This body tilts at the end of a robot's wrist and carries the last reducer. The origin is the wrist centre, with x forward and y to the left along the tilt axis. On the right, at y = −72, a driven cap with a 170 mm pilot turns the body with up to 670 N m. The last reducer seats at x = 133, facing forward, with a 112 mm pilot and eight M6 screws on a 128 mm circle. A gear case joins at y = 74, and a shaft parallel to y at x = 90 needs a 47 mm bearing seat from y = 40 outward; its mitre gears mesh inside, in grease that must be changed. The body swings ±125° round a fixed drum, 112 mm in diameter from y = −29 to 52 and 160 mm from −64 to −32. The arm that holds the drum runs straight back from it and must be cleared too: a neck 82 mm in diameter as far as x = −72, and behind that up to 104 mm wide and high. It should be light, as it loads every axis behind it. The need is 500 a year.

Three seats face three ways round a drum that must stay free, so a casting joins them best. Aluminium A356, sand-cast and heat-treated, keeps it light.

On the right a ring of 200 mm outside and about 165 mm inside surrounds the 160 mm part of the drum with some 2.5 mm to spare. Twelve M6 screws on a 183 mm circle hold the cap: at 9 kN each and a friction of 0.12 they grip 12 × 9,000 × 0.12 × 0.0915 = 1,190 N m, against 670. A web leads from the ring to a bell of 142 mm, which seats the reducer.

The side shaft runs in a barrel of 30 mm radius. Centred at x = 90, it comes to x = 60 and so clears the drum by 4 mm, while 6.5 mm of wall remains round the bearing. Two tapped ports in the barrel, one on each side of the mitre gears, fill and drain the grease. The seats are milled from three sides.

The model, in CadQuery:

```python
"""Tilt body."""

import math
import cadquery as cq

STOCK = 3  # on cast faces that are machined
DRAFT = 1.5
SEAT_LEAD = 1
LEAD_SLOPE = math.tan(math.radians(30))
LEAD = SEAT_LEAD * LEAD_SLOPE
PLUG_M = 10
REDUCER_OD, REDUCER_FLANGE, REDUCER_PCD, REDUCER_PILOT = 142, 12, 128, 112
WAVE_DEPTH = 10

SIDE_SHAFT_X = 2 * (54 + 36) / 2
TILT_RING_D, TILT_RING_BORE, TILT_RING_Y, CAP_Y = 200, 165, -55, -72
TILT_BARREL_R, TILT_PORT_ANGLE = 30, 115
CAP_PILOT, CAP_PILOT_H = 170, 3  # centres the tilt body on the bend axis
TWIST_SEAT_X = 133
SIDE_CASE_Y = 74


def lump(x, y, width, height, corner, rise, edge):
    """A drafted cast body with a rounded top edge, on each side of the parting."""
    outline = cq.Sketch().rect(width, height).vertices().fillet(corner)
    top = (
        cq.Workplane("XY", origin=(x, y, 0))
        .placeSketch(outline)
        .extrude(rise, taper=DRAFT)
        .faces(">Z")
        .edges()
        .fillet(edge)
    )
    return top.union(top.mirror("XY"))


def drafted_slab(sketch, y0, y1):
    """An (x, z) outline between two faces that fall away from the parting, z = 0."""
    fall = TILT_RING_D * math.tan(math.radians(DRAFT))
    wedge = (
        cq.Workplane("YZ")
        .polyline([
            (y0, 0), (y0 + fall, -TILT_RING_D), (y1 - fall, -TILT_RING_D),
            (y1, 0), (y1 - fall, TILT_RING_D), (y0 + fall, TILT_RING_D),
        ])
        .close()
        .extrude(150, both=True)
    )
    return cq.Workplane("XZ", origin=(0, y1, 0)).placeSketch(sketch).extrude(y1 - y0).intersect(wedge)


def tapped(places, d, depth, pitch=1, through=False):
    """Threaded holes, each with the deeper hole that is drilled before the tap."""
    thread = depth + (2 * pitch if through else 0)
    drilled = places.circle((d - pitch) / 2).extrude(-thread - 2 * pitch)
    return drilled.union(places.circle(d / 2).extrude(-thread))


def tilt_skin():
    bell, front = REDUCER_OD / 2, TWIST_SEAT_X + STOCK + 1
    ring = drafted_slab(cq.Sketch().circle(TILT_RING_D / 2), CAP_Y - STOCK - 2, TILT_RING_Y)
    web_outline = (
        cq.Sketch()
        .polygon([(70, -68), (128, -34), (130, 0), (128, 34), (70, 68), (70, -68)])
        .vertices()
        .fillet(6)
    )
    web = drafted_slab(web_outline, CAP_Y + 2, TILT_RING_Y)
    face_draft = (
        cq.Workplane("XZ")
        .polyline([(0, -80), (front - 2, -80), (front, 0), (front - 2, 80), (0, 80)])
        .close()
        .extrude(80, both=True)
    )
    barrel = (
        cq.Workplane("XY", origin=(SIDE_SHAFT_X, 0, 0))
        .polyline([(0, 60), (TILT_BARREL_R, 60), (TILT_BARREL_R, -20), (23, -27), (0, -28)])
        .close()
        .revolve(360, (0, 0, 0), (0, 1, 0))
    )
    return (
        cq.Workplane("XY")
        .polyline([(85, 0), (85, 24), (116, bell), (front, bell), (front, 0)])
        .close()
        .revolve(360, (0, 0, 0), (1, 0, 0))
        .edges("%CIRCLE")
        .edges(cq.selectors.NearestToPointSelector((116, 0, 0)))
        .fillet(5)
        .intersect(face_draft)  # draft on the face
        .union(barrel)
        .union(lump(107, -36, 38, 52, 6, 27, 3))
        .union(lump(SIDE_SHAFT_X, SIDE_CASE_Y - 7.5, 62, 23, 4, 35, 2.5))
        .union(ring)
        .union(web)
    )


def tilt_ring_core():
    r = TILT_RING_BORE / 2
    return (
        cq.Workplane("XY")
        .polyline([(0, -31), (r, -34), (r, -104), (0, -107)])
        .close()
        .revolve(360, (0, 0, 0), (0, 1, 0))
    )


# seat, pilot and clearance bore of the twist reducer
pilot_x = TWIST_SEAT_X - WAVE_DEPTH - 0.5
tilt_front = (
    cq.Workplane("XY")
    .polyline([
        (TWIST_SEAT_X + STOCK + 2, 0),
        (TWIST_SEAT_X + STOCK + 2, REDUCER_OD / 2 + 2),
        (TWIST_SEAT_X, REDUCER_OD / 2 + 2),
        (TWIST_SEAT_X, REDUCER_PILOT / 2 + LEAD),
        (TWIST_SEAT_X - SEAT_LEAD, REDUCER_PILOT / 2),
        (pilot_x, REDUCER_PILOT / 2),
        (pilot_x, 22),
        (pilot_x - 28, 22),
        (pilot_x - 28, 0),
    ])
    .close()
    .revolve(360, (0, 0, 0), (1, 0, 0))
)

# side pad and the stepped bore below it
side_face = cq.Workplane("ZX", origin=(SIDE_SHAFT_X, SIDE_CASE_Y, 0)).rect(78, 72).extrude(STOCK + 2)
side_bore = (
    cq.Workplane("XY", origin=(SIDE_SHAFT_X, 0, 0))
    .polyline([
        (0, SIDE_CASE_Y),
        (23.5 + LEAD, SIDE_CASE_Y),
        (23.5, SIDE_CASE_Y - SEAT_LEAD),
        (23.5, SIDE_CASE_Y - 34),
        (21, SIDE_CASE_Y - 34),
        (21, SIDE_CASE_Y - 95),
        (0, SIDE_CASE_Y - 95),
    ])
    .close()
    .revolve(360, (0, 0, 0), (0, 1, 0))
)

# rim and pilot of the cap
tilt_right = (
    cq.Workplane("XY")
    .polyline([
        (0, CAP_Y - STOCK - 3),
        (TILT_RING_D / 2 + 2, CAP_Y - STOCK - 3),
        (TILT_RING_D / 2 + 2, CAP_Y),
        (CAP_PILOT / 2 + LEAD, CAP_Y),
        (CAP_PILOT / 2, CAP_Y + SEAT_LEAD),
        (CAP_PILOT / 2, CAP_Y + CAP_PILOT_H + 1),
        (0, CAP_Y + CAP_PILOT_H + 1),
    ])
    .close()
    .revolve(360, (0, 0, 0), (0, 1, 0))
)

twist_case_bolts = cq.Workplane("YZ", origin=(TWIST_SEAT_X, 0, 0)).polarArray(REDUCER_PCD / 2, 22.5, 360, 8)
side_case_bolts = cq.Workplane("ZX", origin=(SIDE_SHAFT_X, SIDE_CASE_Y, 0)).rarray(52, 38, 2, 2)
cap_rim_bolts = cq.Workplane("XZ", origin=(0, CAP_Y, 0)).polarArray(183 / 2, 15, 360, 12)

part = (
    tilt_skin()
    .cut(tilt_ring_core())
    .cut(tilt_front)
    .cut(side_face)
    .cut(side_bore)
    .cut(tilt_right)
    .cut(tapped(twist_case_bolts, 6, math.ceil(25 - REDUCER_FLANGE + 1.6)))
    .cut(tapped(side_case_bolts, 6, SIDE_CASE_Y + TILT_RING_Y, through=True))
    .cut(tapped(cap_rim_bolts, 6, TILT_RING_Y - CAP_Y, through=True))
)

# filler and drain, on each side of the twist mitres
for side in (1, -1):
    angle = math.radians(side * TILT_PORT_ANGLE)
    nx, nz = math.cos(angle), -math.sin(angle)
    port = cq.Plane(
        origin=(SIDE_SHAFT_X + TILT_BARREL_R * nx, 0, TILT_BARREL_R * nz),
        xDir=(0, 1, 0),
        normal=(nx, 0, nz),
    )
    part = part.cut(tapped(cq.Workplane(port).pushPoints([(0, 0)]), PLUG_M, 10, through=True))

result = part
```
